Inside a gas coupling, a spring-loaded valve needs a fixed support that guides its stem and carries its spring. Distances are from the support's rear face, toward the valve.

- Housing: 20.8 mm bore up to 4 mm, then a step to 20.3 mm. The support goes in from the rear and must stay put without a further piece.
- Another part stands 0.5 mm behind the rear face. Gas and stem pass into its 18 mm opening, which narrows to 12 mm over 6 mm.
- Spring: 17 mm outside and 13.8 mm inside diameter, seated at 4 mm. It presses with 39 N when the valve is shut and 65 N when fully back.
- Valve stem: 3.85 mm diameter. It slides 5 mm, and its 6 mm shoulder must be stopped at 7 mm.
- Helium flows past, mostly outside the spring, and needs at least 78.5 mm², the area of a 10 mm bore.
- 6,000 a year.

Three legs and a hub support everything and leave the rest open for gas. The outline has only two levels and no undercuts, so it can be pressed from powder and sintered. Milling it from bar would cut away most of the metal.

The legs are 3 mm wide and 4 mm high. Their tips reach 20.85 mm, ground to size, so they press into the bore with 0.05 mm of interference until they meet the step. The spring pushes the other way, and the press fit holds it.

Outside the spring, the legs leave π/4 × (20.3² − 17²) − 3 × 3 × 1.65 = 82 mm² for the gas.

Toward the valve, the inner part of each leg rises to 7 mm and ends at 13.4 mm diameter, which centres the spring. The 7 mm hub rises to the same height and stops the stem's shoulder. Its 4 mm hole guides the stem over 7 mm with 0.15 mm of play.

CAD program (CadQuery, mm):

```python
"""Retainer."""

import cadquery as cq

RETAINER_BORE = 20.8  # its step to the chamber stops the retainer
RETAINER_D, LEGS, LEG_W, LEG_H = RETAINER_BORE + 0.05, 3, 3, 4  # pressed in up to the step
HUB_D, HUB_H, GUIDE_D = 7, 7, 4
PILOT_D = 13.4


def spider(d, h):
    """The retainer's outline, with legs that reach out to a diameter, raised to a height."""
    body = cq.Workplane("XY").circle(HUB_D / 2).extrude(h)
    leg = cq.Workplane("XY").box(d, LEG_W, h, centered=(False, True, False))
    for i in range(LEGS):
        body = body.union(leg.rotate((0, 0, 0), (0, 0, 1), i * 360 / LEGS))
    return body.intersect(cq.Workplane("XY").circle(d / 2).extrude(h))


retainer = (
    spider(RETAINER_D, LEG_H)
    .union(spider(PILOT_D, HUB_H))
    .faces(">Z")
    .workplane(origin=(0, 0, 0))
    .hole(GUIDE_D)
)

result = retainer
```
